Two extension springs reopen the jaws of a hand-held gripper, and each needs a fixed anchor on a 2.5 mm thick aluminium plate: 1,600 anchors a year, for indoor use. Taking the plate's top face as datum, the anchor stands in a 2.5 mm through hole and holds an open hook of 0.6 mm wire at a height of 2.6 mm, pulled parallel to the plate with up to 7.6 N while the spring's direction swings a little; the second anchor stands 6 mm away, and moving parts pass 0.5 mm under the plate, so nothing may come through.

The load is small: 7.6 N at 2.6 mm bends the shank with 20 N mm, or about 14 MPa in a 2.46 mm diameter. What matters is that the hook stays at its height and cannot slip off.

A turned post in 303 stainless does that and needs no coating where the wire rubs. A groove 1 mm wide and 2.2 mm in diameter, centred at 2.6 mm, gives the 0.6 mm wire room to swivel. The 4.2 mm collars above and below keep it there, and leave 1.8 mm to the neighbouring post. The lower collar also sits on the plate and sets the height.

The shank has 0.04 mm of play for retaining compound, so there is no thread to cut. It ends 2.3 mm down, 0.2 mm short of the plate's underside, with a small chamfer to start it in the hole. The whole profile is turned from bar, and the groove is plunged.

CAD program (FreeCAD, mm):

```python
"""Spring post."""

import FreeCAD as App
import Part
from FreeCAD import Vector

POST_GROOVE_Z = 2.6
POST_GROOVE_D = 2.2
POST_HEAD_D = 4.2
POST_SHANK_D = 2.5

POST_PROFILE = [Vector(d / 2, 0, z) for d, z in (
    (0, -2.3), (2, -2.3), (POST_SHANK_D - 0.04, -2), (POST_SHANK_D - 0.04, 0), (POST_HEAD_D, 0), (POST_HEAD_D, POST_GROOVE_Z - 0.5), (POST_GROOVE_D, POST_GROOVE_Z - 0.5),
    (POST_GROOVE_D, POST_GROOVE_Z + 0.5), (POST_HEAD_D, POST_GROOVE_Z + 0.5), (POST_HEAD_D, POST_GROOVE_Z + 1.1), (0, POST_GROOVE_Z + 1.1))]

profile = Part.Face(Part.makePolygon(POST_PROFILE + POST_PROFILE[:1]))
pin = profile.revolve(Vector(0, 0, 0), Vector(0, 0, 1), 360)

result = pin
Part.show(result)
```
